Please design the piece that ties a robot's neck bearings and its head-turning servo to the torso frame. The datum is the vertical neck axis, with height 0 at the servo's underside.

The servo is 20 wide and 22 high and reaches 24.5 forward and 9.5 back. Its underside has M2 threads at ±7.5, 15 and 22 in front of the axis. The bearing housing stands at height 52, with four 3.4 holes on a 44 circle, at 45°. Its lower bearing has a 32 mm outer ring, 28.5 inside, which must not drop out; a circlip with lugs sweeping 27 mm turns just below it. An Oldham coupling joins the servo to the shaft in the bearings, and floats by 0.7 every way. The frame's front face is 26 behind the axis, with 3.4 holes at ±12, heights 10 and 41; screws come from behind.

Screw heads stand 21.4 to each side of the axis. A push at the head gives 2.3 N m at the housing's seat; the servo twists with up to 0.7 N m. Dry indoor use, 1,000 a year.

Servo and bearings have to share one axis, so a single C-shaped bracket carries both, and only two bends lie between them. Each is held to ±0.5°. With both off, servo and shaft stand at most 52 × tan 0.5° = 0.45 mm apart at the coupling, which lies between the two flanges, and its 0.7 mm takes that up. It is laser-cut from 2 mm S355 and bent with a 2 mm inside radius. At 42 mm wide it passes between the screw heads.

The 2.3 N m push bends the back plate. Across the upper pair of screw holes 33.6 mm of width is left: 2,300/(33.6 × 2²/6) = 103 MPa. Aluminium would survive that too, but steel is three times as stiff, which keeps the head steadier.

The hole under the housing is 28.6 mm: wide enough for the circlip's 27 mm sweep, and small enough to hold the bearing's 32 mm ring. Threads in 2 mm sheet would be too short, so the housing and frame holes are 4.2 mm for M3 clinch nuts. The servo's holes are plain 2.4 mm clearance. The front corners are rounded to 3 mm.

The part in OpenSCAD (millimetres):

```openscad
// Neck bracket, drawn in the robot's place: the neck axis stands at x = 0, y = 4, the servo's underside at z = 342, and the front looks to -y.

$fn = 96;
eps = 0.01;

TORSO_SPLIT = 4;
NECK_Y = TORSO_SPLIT;
CLEAR_2 = 2.4;

// brackets: thickness and inside bend radius, and the hole for an M3 clinch nut or standoff
SHEET = 2;
CLINCH_D = 4.2;

SMALL_TAIL = 24.5;
SMALL_HOLES = [[-7.5, -22], [7.5, -22], [-7.5, -15], [7.5, -15]];
FRAME_Y = 30;

NECK_SEAT_Z = 394;
NECK_CIRCLE = 44;
NECK_SCREWS = [for (a = [45 : 90 : 315]) NECK_CIRCLE / 2 * [cos(a), sin(a)]];

PAN_SERVO_Z = 342;
NECK_BRACKET_SCREWS = [for (z = [352, 383], x = [-12, 12]) [x, z]];

half_width = 21;
corner_r = 3;
low_front = NECK_Y - SMALL_TAIL - 2;
high_front = NECK_Y - 21;

low = PAN_SERVO_Z - SHEET / 2;
high = NECK_SEAT_Z - SHEET / 2;
y = FRAME_Y - SHEET / 2;

function arc(c, r, from, to, n = $fn / 4) =
    [for (i = [0 : n]) let (a = from + (to - from) * i / n) c + r * [cos(a), sin(a)]];

// The bent strip from the side, in y and z.
module profile() {
    bend = 1.5 * SHEET;
    inner = bend - SHEET / 2;
    outer = bend + SHEET / 2;
    low_bend = [y - bend, low + bend];
    high_bend = [y - bend, high - bend];
    polygon(concat(
        [[low_front, low - SHEET / 2]],
        arc(low_bend, outer, -90, 0),
        arc(high_bend, outer, 0, 90),
        [[high_front, high + SHEET / 2], [high_front, high - SHEET / 2]],
        arc(high_bend, inner, 90, 0),
        arc(low_bend, inner, 0, -90),
        [[low_front, low + SHEET / 2]]
    ));
}

// Cuts the two front corners of a flange round.
module front_corners(front, z) {
    translate([0, 0, z])
        linear_extrude(2 * SHEET, center = true)
            for (side = [0, 1])
                mirror([side, 0])
                    translate([half_width - corner_r, front])
                        difference() {
                            translate([0, -eps])
                                square([corner_r + eps, corner_r + eps]);
                            translate([0, corner_r])
                                circle(corner_r);
                        }
}

module holes(places, d) {
    for (p = places)
        translate(p)
            cylinder(h = 2 * SHEET, d = d, center = true);
}

difference() {
    rotate([90, 0, 90])
        linear_extrude(2 * half_width, center = true)
            profile();

    front_corners(low_front, low);
    front_corners(high_front, high);

    translate([0, NECK_Y, low])
        holes(SMALL_HOLES, CLEAR_2);
    translate([0, NECK_Y, high]) {
        holes([[0, 0]], 28.6);
        holes(NECK_SCREWS, CLINCH_D);
    }
    translate([0, y, 0])
        rotate([90, 0, 0])
            holes(NECK_BRACKET_SCREWS, CLINCH_D);
}
```
